Our robot fires recoilless disruptors from its forearm, a 36 mm aluminium tube with a 2 mm wall. We need the bracket that holds one there. Seen along the tube, with x outboard and y up from its axis:

- disruptor barrel, 25 mm across, at (78, −52), where fire and back blast miss wrist and cables; it weighs up to 3 kg and is changed often
- two aiming lasers, 12 mm across and 40 long, at (26, −52) and (46, −52), parallel to the barrel
- firing socket, 12 mm across, at (2, −52)

The tube has a 5.2 mm hole on its inboard side, to keep the bracket from turning. Aim must survive rough driving and rain. The volume is 60 a year.

Barrel and lasers only agree if their bores are parallel, so I put all five bores in one plate, 30 mm thick, and machine them from one side. It is milled from 6061-T6.

The tube's bore is 36.2 mm, because the tube stays as sold. A 2 mm slit and an M5 screw close it. At worst the disruptor's lever is √(78² + 52²) = 94 mm, so 3 kg twists the clamp with 2.8 N m. Friction holds that, and an M5 set screw reaches into the tube's hole as a key. If friction failed, it would carry about 150 N.

The barrel has a slit bore of its own with an M6 screw, so changing a disruptor never disturbs the grip on the tube. This bore is 25.1 mm: at 25.0 mm a 25 mm barrel would have no play to slide in, and the screw can only close the bore. The slit easily takes up that 0.1 mm. Lasers and socket sit in 12.1 mm bores, each held by an M3 set screw from below. Walls round all bores are about 5 mm, and the outline follows them to save weight on the forearm.

The part in CadQuery (millimetres):

```python
"""Tool clamp."""

import cadquery as cq

CLEAR = {2: 2.4, 2.5: 2.9, 3: 3.4, 4: 4.5, 5: 5.5, 6: 6.6}  # ISO 273, medium
LEAD_IN = 0.5  # chamfer at bores and shaft ends
RAW_PLAY = 0.4  # between a machined face and a tube that is left as sold
SMALL_TUBE = 36


class TOOL_CLAMP:
    t = 30
    r = 23
    bore = SMALL_TUBE + RAW_PLAY / 2
    tool = 25
    tool_at = (78, -52)
    laser = 12
    lasers = ((26, -52), (46, -52))
    socket_at = (2, -52)
    web = 10
    lug = 14
    jaw = 12
    slit = 2


BAYONET_D = 12  # MIL-DTL-26482, shell 8: only the firing leads have this coupling


def outline(points):
    """A polygon; the third number rounds that corner."""
    corners = [p[:2] for p in points]
    sketch = cq.Sketch().polygon(corners + corners[:1])
    for x, y, r in points:
        sketch = sketch.vertices(cq.selectors.NearestToPointSelector((x, y, 0))).fillet(r).reset()
    return sketch


TOOL_CLAMP_SIDE = TOOL_CLAMP.tool_at[0] + 28
TOOL_CLAMP_SCREW = cq.Workplane("YZ", origin=(10, TOOL_CLAMP.r + TOOL_CLAMP.lug / 2 - 1, TOOL_CLAMP.t / 2))
LASER_SCREWS = cq.Workplane("XZ", origin=(0, TOOL_CLAMP.tool_at[1] - TOOL_CLAMP.web - 1, TOOL_CLAMP.t / 2))
TOOL_SCREW = cq.Workplane("XZ", origin=(TOOL_CLAMP_SIDE - 7, TOOL_CLAMP.tool_at[1] - TOOL_CLAMP.jaw, TOOL_CLAMP.t / 2))
TOOL_KEY = cq.Workplane("YZ", origin=(-TOOL_CLAMP.r, 0, TOOL_CLAMP.t / 2))

c, top, side, (x, y) = TOOL_CLAMP, TOOL_CLAMP.r + TOOL_CLAMP.lug, TOOL_CLAMP_SIDE, TOOL_CLAMP.tool_at
eye = [(x - 17, c.web + 1, 6), (x - 7, 18, 10), (x + 6, 18, 10), (x + 14, c.jaw, 6), (side, c.jaw, 2)]
profile = outline([
    (-c.r, 12, 10), (-c.r, -12, 10), (-c.web, -c.r - 2, 6), (-c.web, y - c.web - 1, 8),
    *[(u, y - v, r) for u, v, r in eye], *[(u, y + v, r) for u, v, r in eye[::-1]],
    (c.web, y + c.web + 1, 6), (c.web, -c.r - 2, 6), (c.r, -12, 10), (c.r, 12, 10),
    (10, c.r - 1, 6), (10, top, 2), (-10, top, 2), (-10, c.r - 1, 6),
])

# slit at both bores; a set screw keys it in the forearm's wall
clamp = (
    cq.Workplane("XY")
    .placeSketch(profile)
    .extrude(c.t)
    .pushPoints([(0, 0)])
    .circle(c.bore / 2)
    .cutBlind(c.t)
    .pushPoints([(x, y)])
    .circle((c.tool + 0.1) / 2)  # the barrel slides in, and the slit takes up the play
    .cutBlind(c.t)
)
clamp = (
    clamp.faces(">Z")
    .edges("%CIRCLE")
    .filter(lambda e: e.radius() > c.tool / 2)
    .chamfer(LEAD_IN)
)
clamp = (
    clamp.copyWorkplane(cq.Workplane("XY"))
    .pushPoints(c.lasers)
    .circle((c.laser + 0.1) / 2)
    .cutBlind(c.t)
    .pushPoints([c.socket_at])
    .circle((BAYONET_D + 0.1) / 2)
    .cutBlind(c.t)
    .pushPoints([(0, top / 2)])
    .rect(c.slit, top)
    .cutBlind(c.t)
    .pushPoints([((x + side) / 2, y)])
    .rect(side - x, c.slit)
    .cutBlind(c.t)
)
clamp = clamp.copyWorkplane(TOOL_CLAMP_SCREW).circle(CLEAR[5] / 2).cutBlind(-10)
clamp = clamp.copyWorkplane(TOOL_CLAMP_SCREW).circle(5 / 2).cutBlind(-20)
clamp = (
    clamp.copyWorkplane(LASER_SCREWS)
    .pushPoints([(p[0], 0) for p in (*c.lasers, c.socket_at)])
    .circle(3 / 2)
    .cutBlind(-8)
)
clamp = clamp.copyWorkplane(TOOL_SCREW).circle(CLEAR[6] / 2).cutBlind(-c.jaw)
clamp = clamp.copyWorkplane(TOOL_SCREW).circle(6 / 2).cutBlind(-2 * c.jaw)
clamp = clamp.copyWorkplane(TOOL_KEY).circle(5 / 2).cutBlind(8)

result = clamp
```
